- Covers the front of a brewer's head around its controls and carries the markings.
- Datum: centre line and lower edge of the head's face, which is 194 mm wide and 116 mm high. The bend at the lower edge ends 1.8 mm up.
- Three rocker switches at x −28, 0 and 28, height 27: cut-outs 14 × 28.6 mm, bezels 17 × 36 mm.
- Lamp at (−69, 45): hole 12.7 mm, bezel 15 mm.
- Push button at (−69, 22): hole 9.5 mm, bezel 12 mm.
- Faucet at (55, 29): hole 11.4 mm, shoulder 22 mm.
- The controls snap in over a total of 1.3 mm; the steel face takes 0.8 mm of that.
- Steam, hot splashes, daily wiping.
- 4,000 a year.

The snap-in controls leave 0.5 mm for this piece and its glue together, so it is a 0.375 mm polycarbonate film with 0.125 mm of adhesive on its back, die cut and stuck to the face. Polycarbonate stands wiping and brief steam.

The film is 164 mm wide and starts 1.8 mm up, where the bend ends, so it lies on flat steel throughout. It reaches 98 mm up. The upper corners are rounded to 6 mm, which gives a wiping cloth less to catch.

It is placed by hand, so every cut-out is larger than the hole behind it: 1.2 mm on the round holes and on the rockers' height, 0.6 mm on the rockers' width. The bezels still cover the edges. The tightest is the lamp, whose 15 mm bezel overlaps a 13.9 mm hole by 0.55 mm all round.

CAD program (CadQuery, mm):

```python
"""Decal, drawn as one solid with its adhesive.

x runs from the centre line of the head's face, y from the counter: the face's lower edge is at y = 448. The film's front is at z = 0.
"""

import cadquery as cq

T, R = 0.8, 1  # stainless sheet, and its inner bend radius
FLOOR_Z = 448
DECAL_W, DECAL_Z, DECAL_T = 164, 546, 0.5
ROCKERS = [(k * 28, 475) for k in (-1, 0, 1)]
ROCKER_CUT = (14, 28.6)
LIGHT_AT, BUTTON_AT, FAUCET_AT = (-69, 493), (-69, 470), (55, 477)
LIGHT_HOLE = 12.7
BUTTON_HOLE = 9.5
FAUCET_HOLE = 11.4


def control_holes(play=0):
    cuts = cq.Workplane("XY").pushPoints(ROCKERS).rect(ROCKER_CUT[0] + play, ROCKER_CUT[1] + 2 * play)
    for at, d in ((LIGHT_AT, LIGHT_HOLE), (BUTTON_AT, BUTTON_HOLE), (FAUCET_AT, FAUCET_HOLE)):
        cuts = cuts.moveTo(*at).circle(d / 2 + play)
    return cuts.extrude(-DECAL_T)


low = FLOOR_Z + R + T
decal = (
    cq.Workplane("XY", origin=(0, low, -DECAL_T))
    .box(DECAL_W, DECAL_Z - low, DECAL_T, centered=(True, False, False))
    .edges("|Z").edges("<Y").fillet(0.5)
    .edges("|Z").edges(">Y").fillet(6)
    .cut(control_holes(0.6))
)

result = decal
```
